Three brushes feed a wind turbine's current to slip rings on its upright yaw axis. This part guides them and carries their terminals. Distances are in mm ahead of that axis, heights from the middle ring.

- Rings: 34 across, at heights -10, 0 and 10.
- Brushes: 20 wide, 6 high, backs at 31 when new, 5 of wear. A 2.5 thick shunt leaves one side of each at 28.5.
- Springs press with 3 N, from a screwed cap whose seat is at 39. Its two ears sit at 36.5, each under a 2.9 × 9.5 tapping screw, at heights 21 and -21.
- Terminals: three M4 hexagon-head studs, 7 across flats, tightened from ahead.
- Mounting: two M4 threaded bosses, 37.5 to each side. Their faces lie 18 ahead along the generator shaft and square to it; the shaft tilts 4 degrees nose up.
- The loaded part goes in and out from ahead, through a 90 bore.
- 30 A per brush, 14 V between phases; brush dust and damp.
- 20,000 a year.

The part must insulate, stay stiff when warm and not feed a fire beside sliding contacts, so I mould it in PBT-GF30 V0. Pockets, slots and stud seats all open along the brushes' travel, and a plain two-plate mould makes them.

Each pocket is 6.5 × 20.5 mm at its tight end, next to the ring: 0.25 mm of play a side. Two cheeks reach 3 mm further round the rings and steady a worn brush.

A 4 mm slot lets each shunt travel with its brush. It ends where the shunt arrives after about 5 mm of wear, so the brush stops there.

The stud heads sit in hexagons 7.3 mm across flats and cannot turn under the nuts. The terminals alternate from side to side, which leaves room for lugs.

The plate is 87 mm wide, to pass the 90 mm bore. Its ears are tilted 4 degrees to sit flat on the bosses.

The part in CadQuery (millimetres):

```python
"""Brush holder. Three pockets, open at both ends, on a plate with three terminal bosses and two ears. Z runs forward from the plate's back, which lies 18.5 ahead of the yaw axis, and X up from the middle ring."""

import math
import cadquery as cq

TILT = 4  # nose up, to keep the blade tips off the pole
EDGE = 0.5  # how far the cap seats cut into the box's ends
MOULD_DRAFT = 1
LEAST_DRAFT = 0.55
TERMINAL_STUD = (4, 12, 7, 2.8)
TERMINAL_WASHER = (4.3, 9, 0.5)
RING_Z = (-10, 0, 10)
BRUSH_W, BRUSH_H, BRUSH_BACK, BRUSH_PLAY = 20, 6, 31, 0.5  # a moulded running fit: 0.25 a side at the pocket's tight end
BRUSH_SIDES = (-1, 1, -1)  # the side on which each shunt leaves
SHUNT_SLOT = (4, 17)  # its end stops the shunt after 5 of wear, and keeps the brush in the loose holder: wide, deep
SPRING_FITTED = 8
HOLDER_BACK, HOLDER_PLATE, HOLDER_WALL, HOLDER_BLEND, HOLDER_CORNER = 18.5, 3, 2.5, 1, 4
HOLDER_PLAN = [(26.5, 7), (18, 31), (7, 43.5)]  # a quarter of the plate: up, across
HOLDER_FRONT = BRUSH_BACK + SPRING_FITTED
BOX_W, BOX_H = BRUSH_W + 2 * HOLDER_WALL, RING_Z[-1] - RING_Z[0] + BRUSH_H + 2 * HOLDER_WALL
HOLDER_CHEEK = 3  # two cheeks reach round the rings, and guide a worn brush over most of its side
CAP_DROP = 2.5
CAP_SCREW_Z, CAP_BOSS_D, CAP_PILOT = 21, 7, 2.5
HOLDER_SEAT_X, HOLDER_SCREW_Y, EAR_D, EAR_T = -18, 37.5, 10, 4.5  # the ears lie square to the shaft, and their seat is measured along it, aft from the yaw axis
HOLDER_HOLE = 4.8
TERMINAL_X = 23.5
TERMINAL_Y = 25
TERMINAL_D = 12
STUD_TRAP_AF = 7.3
SINK_BLEND = 0.3
POCKET_DRAFT = 3
SEAT_BLEND = 0.6


def pocket(outline, z, depth, blend, draft=POCKET_DRAFT):
    """The steel that cores a pocket from its mouth at z: drafted, and rounded at the floor."""
    core = cq.Workplane("XY", origin=(0, 0, z)).placeSketch(outline).extrude(depth, taper=draft)
    return core.faces(">Z" if depth > 0 else "<Z").edges().fillet(blend)


def hexagon(flats, corner):
    radius = flats / 2 / math.cos(math.radians(30))
    angles = [math.radians(30 + 60 * i) for i in range(6)]
    points = [(radius * math.cos(a), radius * math.sin(a)) for a in angles]
    return cq.Sketch().polygon(points + points[:1]).vertices().fillet(corner)


depth, top = HOLDER_FRONT - HOLDER_BACK, TERMINAL_X - HOLDER_BACK
terminals = [(z, side * TERMINAL_Y) for z, side in zip(RING_Z, BRUSH_SIDES)]
trap = pocket(hexagon(STUD_TRAP_AF, HOLDER_BLEND), 0, TERMINAL_STUD[3], SINK_BLEND, MOULD_DRAFT)

# ears
sin, cos = math.sin(math.radians(TILT)), math.cos(math.radians(TILT))
seat = cq.Plane(
    origin=(-HOLDER_SEAT_X * sin, 0, -HOLDER_BACK - HOLDER_SEAT_X * cos),
    xDir=(cos, 0, -sin),
    normal=(sin, 0, cos),
)
holes = [((EAR_T / 2 - HOLDER_SEAT_X) * sin, side * HOLDER_SCREW_Y) for side in (-1, 1)]
posts = cq.Workplane("XY", origin=(0, 0, -2 * EAR_T)).pushPoints(holes).circle(EAR_D / 2).extrude(4 * EAR_T)
ears = cq.Workplane(seat).rect(4 * EAR_D, 4 * HOLDER_SCREW_Y).extrude(EAR_T).intersect(posts)

# plate
half = HOLDER_PLAN + [(-x, y) for x, y in HOLDER_PLAN[::-1]]
plate = (
    cq.Workplane("XY")
    .polyline(half + [(-x, -y) for x, y in half])
    .close()
    .extrude(HOLDER_PLATE)
    .edges("|Z")
    .fillet(HOLDER_CORNER)
)

# box, with a boss for a cap screw at each end
outline = (
    cq.Sketch()
    .rect(BOX_H, BOX_W)
    .rect(2 * CAP_SCREW_Z, HOLDER_WALL)
    .push([(-CAP_SCREW_Z, 0), (CAP_SCREW_Z, 0)])
    .circle(CAP_BOSS_D / 2)
    .reset()
    .clean()
    .vertices(cq.selectors.BoxSelector((-CAP_SCREW_Z, -BOX_W, -1), (CAP_SCREW_Z, BOX_W, 1)))
    .fillet(HOLDER_BLEND)
    .reset()
)
box = (
    cq.Workplane("XY", origin=(0, 0, HOLDER_PLATE))
    .placeSketch(outline)
    .extrude(depth - HOLDER_PLATE, taper=LEAST_DRAFT)
)
bosses = (
    cq.Workplane("XY", origin=(0, 0, HOLDER_PLATE))
    .pushPoints(terminals)
    .circle(TERMINAL_D / 2)
    .extrude(top - HOLDER_PLATE, taper=MOULD_DRAFT)
)
part = plate.union(box).union(bosses)
floor = part.faces("|Z").filter(lambda f: abs(f.Center().z - HOLDER_PLATE) < 1e-3).val()
part = part.newObject([edge for wire in floor.innerWires() for edge in wire.Edges()]).fillet(SEAT_BLEND)

# cap seats
cap_x = BOX_H / 2 - EDGE + CAP_BOSS_D
part = part.cut(
    cq.Workplane("XY", origin=(0, 0, depth))
    .pushPoints([(-cap_x, 0), (cap_x, 0)])
    .rect(2 * CAP_BOSS_D, 2 * BOX_W)
    .extrude(-CAP_DROP)
)

# brush pockets
mouth = cq.Sketch().rect(BRUSH_H + BRUSH_PLAY, BRUSH_W + BRUSH_PLAY).vertices().fillet(SEAT_BLEND)
brush = cq.Workplane("XY").placeSketch(mouth).extrude(depth, taper=-LEAST_DRAFT)
for z in RING_Z:
    part = part.cut(brush.translate((z, 0, 0)))

# shunt slots
part = part.cut(
    cq.Workplane("XY", origin=(0, 0, depth))
    .pushPoints([(z, side * BOX_W / 2) for z, side in zip(RING_Z, BRUSH_SIDES)])
    .rect(SHUNT_SLOT[0], 3 * HOLDER_WALL)
    .extrude(-SHUNT_SLOT[1], taper=MOULD_DRAFT)
)

# cap screw pilots
part = part.cut(
    cq.Workplane("XY", origin=(0, 0, depth - CAP_DROP))
    .pushPoints([(-CAP_SCREW_Z, 0), (CAP_SCREW_Z, 0)])
    .circle(CAP_PILOT / 2)
    .extrude(CAP_DROP - depth, taper=LEAST_DRAFT)
)

# cheeks
side_wall = cq.Sketch().rect(BOX_H, HOLDER_WALL).vertices().fillet(SEAT_BLEND)
cheek = cq.Workplane("XY").placeSketch(side_wall).extrude(-HOLDER_CHEEK, taper=LEAST_DRAFT)
for side in (-1, 1):
    part = part.union(cheek.translate((0, side * (BRUSH_W + BRUSH_PLAY + HOLDER_WALL) / 2, 0)))

part = part.union(ears)

# terminal and mounting holes
for x, y in terminals:
    part = part.cut(trap.translate((x, y, 0)))
drills = cq.Workplane("XY", origin=(0, 0, -depth))
part = part.cut(drills.pushPoints(terminals).circle(TERMINAL_WASHER[0] / 2).extrude(3 * depth))
part = part.cut(drills.pushPoints(holes).circle(HOLDER_HOLE / 2).extrude(3 * depth))

result = part
```
